- Carries a small servo motor in a robot arm and lets its belt be tensioned.
- Datum: motor axis at the plate's underside; x points to the driven pulley's axle.
- Motor on top, shaft down: 40 mm square, pilot Ø30, two M4 × 10 screws on a Ø46 diagonal through its 5 mm flange. It should fit on either diagonal.
- Below: three posts with M5 threads, at (−6.9, ±40) and (−28.9, 0).
- The axle, Ø10, stands fixed at x 69.3 and ends 19 mm above the datum. It may be pushed against.
- Two columns, 14 mm across flats, stand at (39, ±45).
- Travel: 3 mm each way along x. Belt pull: 85 N.
- The motor's heat has to reach the posts.
- Quantity: 1,200 a year.

Aluminium carries the heat and bends well enough in 5052-H32. At 5 mm thick the plate also holds the motor's M4 threads directly, so no nuts are needed. I tap all four corners, and the motor goes on either way round.

The blank is laser cut, with three slots 5.5 wide and 6 mm of travel over the posts. It narrows toward the axle and passes between the two columns.

At that end a 16 mm wide tab is bent up with a 7.5 mm inside radius. Its outer face is 54 mm from the motor's axis. An M4 screw through it, 17 mm above the underside, pushes on the axle 2 mm below its end and drives the plate back. One screw sets the belt, and three lock the plate.

The tab's root sees 85 N × 14.5 mm / 67 mm³ = 18 MPa.

CAD program (FreeCAD, mm):

```python
"""J4 motor plate."""

import math
import FreeCAD as App
import Part
from FreeCAD import Vector

OUTER_LENGTH = 250  # J2 to the quill
CLEAR = {3: 3.4, 4: 4.5, 5: 5.5, 6: 6.6, 8: 9}


def ring(count, radius, start=0, centre=(0, 0)):
    """Places evenly spaced on a circle."""
    return [polar(radius, start + 360 * k / count, centre) for k in range(count)]


def polar(radius, angle, centre=(0, 0)):
    return centre[0] + radius * math.cos(math.radians(angle)), centre[1] + radius * math.sin(math.radians(angle))


def pair(x, y):
    """A place and its mirror image across the arm."""
    return [(x, -y), (x, y)]


FRAME_40 = dict(side=40, flange=5, pilot_d=30, pilot=2.5, shaft_d=8, shaft=25, key=3, key_length=14, key_at=16, keyway=5.4, screw=4, holes=ring(2, 23, 45), rotor_d=18, encoder=22)
QUILL = (-OUTER_LENGTH, 0)
S5M, S3M = dict(pitch=5, cord=0.48, back=1.8, groove=3.25, depth=1.77, corner=0.55), dict(pitch=3, cord=0.38, back=1.1, groove=1.95, depth=1.11, corner=0.3)
J4_FIRST = dict(S3M, small=22, large=88, length=318, width=10, face=12, level=41)  # 48 N a span, 91 N of pull; 7.7 teeth in mesh
J4_SECOND = dict(S5M, small=18, large=50, length=380, width=15, face=16, level=24)  # 130 N a span, 239 N of pull; 7.5 teeth in mesh


def pitch_radius(belt, wheel):
    return belt[wheel] * belt["pitch"] / (2 * math.pi)


def centres(belt):
    """Distance of the two shafts for the belt's length."""
    big, small = pitch_radius(belt, "large"), pitch_radius(belt, "small")
    free = belt["length"] - math.pi * (big + small)
    return round((free + math.sqrt(free**2 - 8 * (big - small) ** 2)) / 4, 1)


IDLER = (QUILL[0] + centres(J4_SECOND), 0)
J4_MOTOR = (IDLER[0] + centres(J4_FIRST), 0)
SLOT_TRAVEL, MOTOR_PLATE, MOTOR_BEND = 6, 5, 7.5
MOTOR_TAB, TAB_HALF, TAB_HEIGHT, TAB_HOLE = 54, 8, 24, 17  # from the motor's axis; above the plate's underside
J4_POSTS = pair(-72, 40) + [(-50, 0)]


def posts(places, d, z0, z1):
    """Cylinders between two levels."""
    return [Part.makeCylinder(d / 2, abs(z1 - z0), Vector(x, y, min(z0, z1))) for x, y in places]


def outline(half):
    """A polygon from its half above the x axis, listed toward +x."""
    points = [Vector(x, -y, 0) for x, y in half] + [Vector(x, y, 0) for x, y in half[::-1]]
    return Part.Face(Part.makePolygon(points + points[:1]))


def slot(x, y, width=CLEAR[5]):
    """A slot along x through the plate."""
    a, b, r = x - SLOT_TRAVEL / 2, x + SLOT_TRAVEL / 2, width / 2
    wire = Part.Wire([
        Part.LineSegment(Vector(a, y - r, 0), Vector(b, y - r, 0)).toShape(),
        Part.Arc(Vector(b, y - r, 0), Vector(b + r, y, 0), Vector(b, y + r, 0)).toShape(),
        Part.LineSegment(Vector(b, y + r, 0), Vector(a, y + r, 0)).toShape(),
        Part.Arc(Vector(a, y + r, 0), Vector(a - r, y, 0), Vector(a, y - r, 0)).toShape(),
    ])
    return Part.Face(wire).extrude(Vector(0, 0, MOTOR_PLATE))


MOTOR_TAPS = ring(4, math.hypot(*FRAME_40["holes"][0]), 45)  # a motor takes either diagonal
BEND_X = MOTOR_TAB - MOTOR_PLATE - MOTOR_BEND  # the bend's axis
BEND_Z = MOTOR_PLATE + MOTOR_BEND


def j4_plate_flat():
    """Its tab points to the idler's spindle."""
    slots = [(J4_MOTOR[0] - x, y) for x, y in J4_POSTS]
    (middle, side), (rear, _) = slots[1:]
    face = outline([(rear - 11, 11), (middle - 11, side + 8), (middle + 10, side + 8), (middle + 14, 24), (24, 24), (32, TAB_HALF), (BEND_X, TAB_HALF)])
    plate = face.extrude(Vector(0, 0, MOTOR_PLATE))
    # upright corners, except where the bend begins
    corners = [e for e in plate.Edges if abs(e.CenterOfMass.z - MOTOR_PLATE / 2) < 0.01 and e.CenterOfMass.x < BEND_X - 1]
    plate = plate.makeFillet(3, corners)
    pilot = posts([(0, 0)], FRAME_40["pilot_d"] + 0.3, 0, MOTOR_PLATE)
    return plate.cut(pilot + [slot(x, y) for x, y in slots])


flat = j4_plate_flat()

section = Part.Face(Part.makePolygon([
    Vector(BEND_X, -TAB_HALF, 0),
    Vector(BEND_X, TAB_HALF, 0),
    Vector(BEND_X, TAB_HALF, MOTOR_PLATE),
    Vector(BEND_X, -TAB_HALF, MOTOR_PLATE),
    Vector(BEND_X, -TAB_HALF, 0),
]))
bend = section.revolve(Vector(BEND_X, 0, BEND_Z), Vector(0, -1, 0), 90)

tab = Part.makeBox(MOTOR_PLATE, 2 * TAB_HALF, TAB_HEIGHT - BEND_Z, Vector(MOTOR_TAB - MOTOR_PLATE, -TAB_HALF, BEND_Z))
tips = [e for e in tab.Edges if abs(e.CenterOfMass.z - TAB_HEIGHT) < 0.01 and abs(abs(e.CenterOfMass.y) - TAB_HALF) < 0.01]
tab = tab.makeFillet(3, tips)

p = flat.multiFuse([bend, tab]).removeSplitter()
p = p.cut(posts(MOTOR_TAPS, 4, 0, MOTOR_PLATE))
p = p.cut(Part.makeCylinder(4 / 2, MOTOR_PLATE, Vector(MOTOR_TAB - MOTOR_PLATE, 0, TAB_HOLE), Vector(1, 0, 0)))

result = p
Part.show(result)
```
